Design the strip that holds down the inner edge of a sliding end stop. All radii are from the robot's turning axis, angles from straight ahead.

The stop's sole lies in an arc groove in an iron base, between radii 285 and 351, and its top is 0.3 below the base's face. The sole reaches from radius 285.3 and covers 10° to each side of the stop's middle. Above it rises a nose whose inner side is at radius 293. The stop swings 14.5° each way. In a crash it runs on for up to 12.6° under full load, while it folds a steel tube.

In a crash the sole's trailing end lifts with up to 18 kN on your side. The base offers a flat, machined band from radius 257 to the groove, 23° to each side, with room for threads 23 deep. Screw heads of the turning gearbox pass 30 above it, out to radius 269. The place is dry and covered. We build 300 robots a year, one strip each.

A flat arc does this: radii 258 to 292, 21° to each side. It overlaps the sole by 6.7 mm and clears the nose by 1 mm. At either end of the swing the trailing end of the sole is 4.5° from the middle, well under the strip. At the end of a crash it is at 17.1°, still 3.9° short of the strip's end.

Six M12 screws hold it, through 13 mm holes at radius 273, 7° apart. Their heads stand 27 mm above the base's face and pass 3 mm under those of the gearbox. The lifting force acts about 15.7 mm outside that line. Over two screw pitches, less two holes, some 41 mm of width bends: 18,000 × 15.7 / (41 × 15² / 6) = 184 MPa at 15 mm thick. S355 takes that. At the end of a crash the load stands by the last screw, and only one pitch and the 3.9° beyond the load bend: 52 mm, less two holes, or 26 mm. That makes 18,000 × 15.7 / (26 × 15² / 6) = 290 MPa, still below the yield of 355. At 10 mm even the middle would see over 410 MPa, beyond yield.

The strip tips about its inner edge, which doubles the pull on the screws to about 37 kN; two M12 of class 12.9 share it. At the end of a crash the last screw takes nearly all of it, which is under half its proof load of some 82 kN.

It is laser cut from plate, drilled and blackened. The corners have a 5 mm radius.

CAD program (OpenSCAD, mm):

```openscad
// Inner keeper.

$fn = 96;

DOG_R = 318;
TRACK_RADII = [254, 378];
TRAIL_W = 50;
KEEPER_T = 15;
KEEPER_HALF = 21;
KEEPER_PITCH = 7;
KEEPER_RADII = [TRACK_RADII[0] + 4, DOG_R - TRAIL_W / 2 - 1];
KEEPER_CORNER = 5;
SCREW_R = DOG_R - 45;
SCREW_D = 13;
eps = 1;

function polar(r, angle) = [r * cos(angle), r * sin(angle)];

// The band between two radii, so many degrees to each side of +Y, with round corners.
module arc_band(radii, half, corner) {
    offset(r = corner) offset(delta = -corner)
        intersection() {
            difference() {
                circle(radii[1], $fn = 720);
                circle(radii[0], $fn = 720);
            }
            polygon([[0, 0], polar(2 * radii[1], 90 - half), polar(2 * radii[1], 90 + half)]);
        }
}

difference() {
    linear_extrude(KEEPER_T)
        arc_band(KEEPER_RADII, KEEPER_HALF, KEEPER_CORNER);

    for (k = [0:5])
        rotate(90 + (k - 2.5) * KEEPER_PITCH)
            translate([SCREW_R, 0, -eps])
                cylinder(d = SCREW_D, h = KEEPER_T + 2 * eps);
}
```
